A short leg of 25.4 mm square aluminium tube props the lower bar of a battery hoop on a car's deck. It needs a sole to stand on.

Take the leg's axis as datum, with x to the rear. The frame tube that can hold the sole down lies further back under the 3 mm deck: it offers two M6 threads at x = 27, 14 mm either side. The batteries before and behind the bar pull and push it forward with up to 660 N a leg, at 2 g, and backward with up to 330 N, at 1 g. Both act 74 mm above the deck.

Room on the deck: 41 mm behind the axis, where a rubber mat begins, and 30 mm to either side, where the batteries stand. Forward it is open. The leg is welded on before the hoop goes into the car, and the hoop must come off again with a hex key. Two a car, 20 a year.

The screws lie 27 mm behind the leg, so this plate works in bending. A backward pull is worse: 330 N x 74 mm = 24 N m, carried across the line of the two screw holes. There the plate is 52 mm wide less two 6.6 mm holes. At 6.35 mm thick that gives 261 mm³ and 94 MPa. Aluminium 6061 next to a weld keeps a yield of about 110 MPa, so it holds. Plate of 4.76 mm would see about 167 MPa and bend.

The outline is a rectangle, 64.4 x 52 mm, laser cut. It reaches 39 mm back, which leaves 12 mm behind the screws to press on the deck and 2 mm to the mat. In front it runs 12.7 mm past the leg's face, as a toe against forward pulls. All round the leg there is room for a fillet weld. Tumbling rounds the edges.

CAD program (FreeCAD, mm):

```python
"""Leg sole."""

import FreeCAD as App
import Part
from FreeCAD import Vector

SIDES = (1, -1)
T64 = 6.35
CLEAR = {3: 3.4, 4: 4.5, 6: 6.6, 8: 9, 10: 11}
HOOP = 25.4
HOOP_X = -75
HOOP_BOLT_X = -48
LEG_BOLT = 14


def make_leg_sole():
    bolt_x, half = HOOP_BOLT_X - HOOP_X, LEG_BOLT + 12
    sole = Part.makeBox(bolt_x + 12 + HOOP, 2 * half, T64, Vector(-HOOP, -half, 0))
    corners = [e for e in sole.Edges if e.BoundBox.ZLength > T64 / 2]
    sole = sole.makeFillet(4, corners)
    holes = [Part.makeCylinder(CLEAR[6] / 2, T64, Vector(bolt_x, s * LEG_BOLT, 0)) for s in SIDES]
    return sole.cut(holes)


result = make_leg_sole()
Part.show(result)
```
